- Turns the next link of a robot's wrist: it joins gear, bearing and link. Peak torque is 36 N·m.
- Datum: the link's face, with a 32 mm bore 4 mm deep, eight M3 threads at radius 22 mm (first at 22.5°) and a 3 mm dowel at 0° on that radius, 2.5 mm proud.
- The bearing's inner ring, 38 mm in bore, starts 3 mm above the datum. The link's screws pass through it and pull 2.5 kN each.
- The gear's cup sits at 5 mm. It has a 14 mm bore and ten M3 screws at radius 10.5 mm, first at 0°.
- A stainless steel tube for wires, 11.03 mm across at its end and 9 mm in bore, is pressed in on the axis.
- A rubber lip runs on the outside, at 52 mm diameter.
- Low mass matters, as the wrist hangs at the arm's end.
- 3,000 a year, three to an arm.

Every fit here shares one axis: link, bearing, gear cup, wire tube and seal. So the flange is a stepped disc, turned and then ground on its fits.

From the link upward there is a 3 mm pilot, a rim 52 mm across and 3 mm thick, a hub for the bearing up to 5 mm, and a nose for the cup up to 7.5 mm. Hub and nose have only 0.01 mm of play, because they centre the gear. The tube's 11 mm seat runs the full 7.5 mm from datum to nose, and grips by 0.03 mm. That grip swells the nose, whose wall is only 1.5 mm, by up to 0.02 mm across, so a nose finished before pressing would end up to 0.01 mm too big for the cup's bore. Hub and nose are therefore turned 0.1 mm oversize, and ground to 37.99 and 13.99 mm, true to the pilot, only once the tube is in. From then on flange and tube are one piece, and are replaced together. The model draws both at their ground sizes, which bearing and cup meet.

The link's screws clamp the rim under the bearing. By friction they hold 8 × 2,500 × 0.15 × 0.022 = 66 N·m against 36. The cup's ten screws sit closer in and have little to spare: they must be class 12.9 and pull 2.5 kN each too, to hold 10 × 2,500 × 0.15 × 0.0105 = 39 N·m. The dowel's hole goes through the rim, and the bearing closes it.

7075-T6 keeps the mass down and gives the cup's screws strong threads in 5 mm. Bare aluminium would wear under the rubber lip, so the rim's outside is hard anodised before the tube goes in. All else is masked: a coat 0.03 mm thick adds about 0.03 mm to a diameter, which is all the play the pilot has, and takes as much from the tube's seat, which would double the grip.

The model, in OpenSCAD:

```openscad
// Small output flange.

$fn = 96;

CLEARANCE = 3.4;  // M3
SLIP = 0.03;
CLOSE = 0.01;  // play of the H6/h5 fits of hub and nose; both are turned 0.1 oversize, and ground to the size drawn once the tube is pressed in
LEAD_IN = 0.4;
DOWEL_D = 3;
FLANGE_RIM = 3;
FLANGE_HUB = 5;
PILOT_LENGTH = 3;
PILOT_WALL = 2;
FLANGE_NOSE = 7.5;
SEAL_LEAD_IN = 0.6;

pilot_d = 32;
flange_d = 52;
output_r = 22;
output_screws = 8;
cross_bore = 38;
// size 14 gear
flex_bore = 14;
flex_r = 10.5;
flex_thread = 3;
flex_screws = 10;
tube_d = 12;

tube_seat_d = tube_d - 1;
output_angle = 180 / output_screws;
mouth = pilot_d - 2 * PILOT_WALL;
eps = 0.01;

// The point at a distance from one corner towards another.
function toward(from, to, distance) =
    let (a = [from[0], from[1]], b = [to[0], to[1]])
    a + (b - a) * distance / norm(b - a);

// An outline's points; a corner with a third number is chamfered by that much.
function broken(corners) =
    let (n = len(corners))
    [for (k = [0 : n - 1])
        let (c = corners[k])
        each len(c) == 2
            ? [c]
            : [toward(c, corners[(k + n - 1) % n], c[2]),
               toward(c, corners[(k + 1) % n], c[2])]];

// Evenly spaced on a bolt circle.
module pattern(r, count, start = 0, z = 0) {
    for (k = [0 : count - 1])
        rotate([0, 0, start + 360 / count * k])
            translate([r, 0, z])
                children();
}

module drill(d, depth) {
    translate([0, 0, -depth - eps])
        cylinder(d = d, h = depth + 2 * eps);
}

module flange_outline() {
    pilot = (pilot_d - SLIP) / 2;
    hub = (cross_bore - CLOSE) / 2;
    nose = (flex_bore - CLOSE) / 2;
    outside = [
        [pilot, -PILOT_LENGTH, LEAD_IN],
        [pilot, 0],
        [flange_d / 2, 0, LEAD_IN],
        [flange_d / 2, FLANGE_RIM, SEAL_LEAD_IN],
        [hub, FLANGE_RIM],
        [hub, FLANGE_HUB, LEAD_IN],
        [nose, FLANGE_HUB],
        [nose, FLANGE_NOSE, LEAD_IN]
    ];
    bore = [
        [tube_seat_d / 2, FLANGE_NOSE, LEAD_IN / 2],
        [tube_seat_d / 2, 0],
        [mouth / 2, 0],
        [mouth / 2, -PILOT_LENGTH, LEAD_IN]
    ];
    polygon(broken(concat(outside, bore)));
}

difference() {
    rotate_extrude()
        flange_outline();
    pattern(output_r, output_screws, output_angle, FLANGE_RIM)
        drill(CLEARANCE, FLANGE_RIM);
    translate([output_r, 0, FLANGE_RIM])
        drill(DOWEL_D, FLANGE_RIM);
    pattern(flex_r, flex_screws, 0, FLANGE_HUB)
        drill(flex_thread, FLANGE_HUB);
}
```
